- Mounts a small servo motor and lets its toothed belt be tensioned. A robot has three; 900 a year.
- Datum: motor shaft at mid-travel, on the motor's flange face; x along the belt.
- Motor: flange 40 mm square, spigot 30 mm across and 2.5 high, four M3 clearance holes on a 46 mm circle at 45°. Its M3 screws come from the motor's side.
- Support: flat face with M4 threads at (12, ±29), level with the flange; at one of the three motors it lies against this piece's other face instead.
- The shaft must move at least 1.2 mm either way along x.
- The belt pulley starts 5.5 mm in front of the flange.
- Room: 40 mm to either side of the shaft across the belt.
- Load: belt pull up to 170 N along x; shaft torque 1 N m.

The motor has only clearance holes and its screws come from behind, so the plate must carry the threads. Mild steel holds M3 threads well in 4 mm, and that thickness still leaves 1.5 mm to the pulley. It also takes the whole 2.5 mm spigot.

The body is 42 mm wide, just over the motor's flange. Two ears reach out to 35 mm on either side, over the support's threads. Each has a slot 4.5 mm wide that lets the plate slide 1.5 mm either way. Two M4 screws at about 4 kN hold 2 × 4,000 × 0.15 = 1,200 N by friction, seven times the belt's pull, so no tension screw is needed.

A 30.2 mm hole centres the motor. Outline, hole and slots are laser-cut in one go, and only the four M3 threads are drilled and tapped afterwards.

CAD program (build123d, mm):

```python
"""Motor plate."""

import math
from functools import cache
from typing import NamedTuple
from build123d import *

STOCK = 3
LEAD = 0.5  # lead-in chamfer of seats and spigots
PITCH = {3: 0.5, 4: 0.7, 5: 0.8, 6: 1, 8: 1.25, 10: 1.5, 14: 2, 16: 2}
CLEAR = {3: 3.4, 4: 4.5, 5: 5.5, 6: 6.6, 8: 9, 10: 11, 14: 15.5, 16: 18}
DRILL_POINT = 140
GROOVE_WIDTH = 2.5
NOTCH = 4


def lift(z):
    return Pos(0, 0, z)


def polar(radius, angle):
    return radius * math.cos(math.radians(angle)), radius * math.sin(math.radians(angle))


def ring(pcd, count, start=0):
    return tuple(polar(pcd / 2, start + 360 * k / count) for k in range(count))


def corners(x, y):
    return (x, y), (-x, y), (-x, -y), (x, -y)


class Holes(NamedTuple):
    """A pattern of holes in a face. kind: drill, flat, tap, ream, bore or groove. A tapped hole's depth is that of its thread."""
    face: Location
    points: tuple
    d: float
    depth: float
    kind: str = "drill"
    through: bool = False
    fine: float = 0  # pitch of a fine thread

    @property
    def pitch(self):
        return self.fine or PITCH[self.d]

    @property
    def core(self):
        """The drill that makes the hole."""
        return round(self.d - self.pitch + 0.01, 1) if self.kind == "tap" else self.d

    @property
    def drilled(self):
        return self.depth + 3 * self.pitch if self.kind == "tap" and not self.through else self.depth

    def places(self, above=0):
        return [self.face * Pos(x, y, above) for x, y in self.points]


def tapped(face, points, screw, depth, through=False, fine=0):
    return Holes(face, points, screw, depth, "tap", through, fine)


class Facing(NamedTuple):
    """A milled plane, x0 to x1 by y0 to y1 in the face."""
    face: Location
    x0: float
    x1: float
    y0: float
    y1: float
    stock: float = STOCK


class Notch(NamedTuple):
    """A zero notch: a slot in a face, from its round end along x."""
    face: Location
    length: float
    depth: float


class Motor(NamedTuple):
    """AC servo motor with brake and encoder. Its flange face is z = 0 and its shaft points to -z."""
    name: str
    square: float
    flange: float
    spigot: float
    spigot_height: float
    pcd: float
    screw: int
    shaft: float
    shaft_length: float
    stator_end: float
    brake_end: float
    length: float
    grams: int

    @property
    def holes(self):
        return ring(self.pcd, 4, 45)


MOTOR_100W = Motor("AC servo motor 40, 100 W 220 V 1.1 A, 0.32 N m, to 6000 rpm, 24 V brake, absolute encoder, thermal protector, keyed shaft, leads with plugs", 40, 4, 30, 2.5, 46, 3, 8, 20, 51, 75, 95, 600)
PLATE_T, PLATE_EAR, PLATE_EAR_X, PLATE_EAR_Y, PLATE_SLIDE = 4, 18, 12, 29, 3  # slotted motor plates
PLATE_POINTS = ((PLATE_EAR_X, PLATE_EAR_Y), (PLATE_EAR_X, -PLATE_EAR_Y))
PLATE_MOTOR_HOLES = tapped(lift(0), MOTOR_100W.holes, 3, PLATE_T, True)


def outline(points, radius=0):
    """A polygon; a point's third number is its own corner radius."""
    area = sum(a[0] * b[1] - a[1] * b[0] for a, b in zip(points, (*points[1:], points[0])))
    with BuildSketch() as shape:
        Polygon(*[p[:2] for p in points[::1 if area > 0 else -1]], align=None)
        for p in points:
            if r := p[2] if len(p) > 2 else radius:
                fillet(shape.vertices().sort_by_distance((*p[:2], 0))[0], r)
    return shape.face()


def rounded(width, height, radius, x=0, y=0):
    return outline([(x + u, y + v) for u, v in corners(width / 2, height / 2)], radius)


def slot(start, end, width):
    with BuildSketch() as shape:
        SlotCenterPoint((Vector(start) + Vector(end)) / 2, end, width)
    return shape.face()


@cache
def turned(*profile):
    """A (radius, z) profile revolved about z."""
    with BuildPart() as body:
        revolve(Plane.XZ * outline(profile), Axis.Z)
    return body.part


def prism(shape, start, end, edge=0):
    """A shape from one height to another, with both rims rounded."""
    with BuildPart() as body:
        extrude(lift(start) * shape, end - start, dir=(0, 0, 1))
        if edge:
            fillet([e for k in (0, -1) for e in body.edges().group_by(Axis.Z)[k]], edge)
    return body.part


def put(body, *places, mode=Mode.ADD):
    with Locations(*(places or [Location()])):
        add(body, mode=mode)


def cut(body, *places):
    put(body, *places, mode=Mode.SUBTRACT)


def hole_body(h):
    r, start = h.d / 2, 1 if h.through else 0
    if h.kind == "groove":
        return turned((r - GROOVE_WIDTH / 2, 0), (r - GROOVE_WIDTH / 2, -h.depth), (r + GROOVE_WIDTH / 2, -h.depth), (r + GROOVE_WIDTH / 2, 0))
    mouth = ((0, 0), (r + LEAD, 0), (r, -LEAD)) if h.kind == "bore" else ((0, start), (r, start))
    if h.through or h.kind in ("flat", "bore"):
        return turned(*mouth, (r, -h.depth - start), (0, -h.depth - start))
    core = h.core / 2 if h.kind != "ream" else r - 0.1
    end = h.drilled + (h.kind == "ream")
    step = ((r, -h.depth), (core, -h.depth)) if core < r else ()
    return turned(*mouth, *step, (core, -end), (0, -end - core / math.tan(math.radians(DRILL_POINT / 2))))


def machine(*features):
    """Cuts facings, notches and hole patterns from the part that is being built."""
    for f in features:
        if isinstance(f, Facing):
            cut(prism(rounded(f.x1 - f.x0, f.y1 - f.y0, 0, (f.x0 + f.x1) / 2, (f.y0 + f.y1) / 2), 0, f.stock + 0.5), f.face)
        elif isinstance(f, Notch):
            cut(prism(slot((0, 0), (f.length, 0), NOTCH), -f.depth, 1), f.face)
        else:
            cut(hole_body(f), *f.places())


def motor_plate_outline():
    half, ear = MOTOR_100W.square / 2 + 1, PLATE_EAR / 2
    side = [(PLATE_EAR_X + ear, PLATE_EAR_Y + 6, 6), (PLATE_EAR_X - ear, PLATE_EAR_Y + 6, 6), (PLATE_EAR_X - ear, half, 2), (-half, half, 3)]
    with BuildSketch() as plate:
        add(outline(side + [(x, -y, r) for x, y, r in side[::-1]]))
        Circle(MOTOR_100W.spigot / 2 + 0.1, mode=Mode.SUBTRACT)
        with Locations(*PLATE_POINTS):
            SlotCenterToCenter(PLATE_SLIDE, CLEAR[4], mode=Mode.SUBTRACT)
    return plate.face()


with BuildPart() as plate:
    extrude(motor_plate_outline(), -PLATE_T)
    machine(PLATE_MOTOR_HOLES)

result = plate.part
```
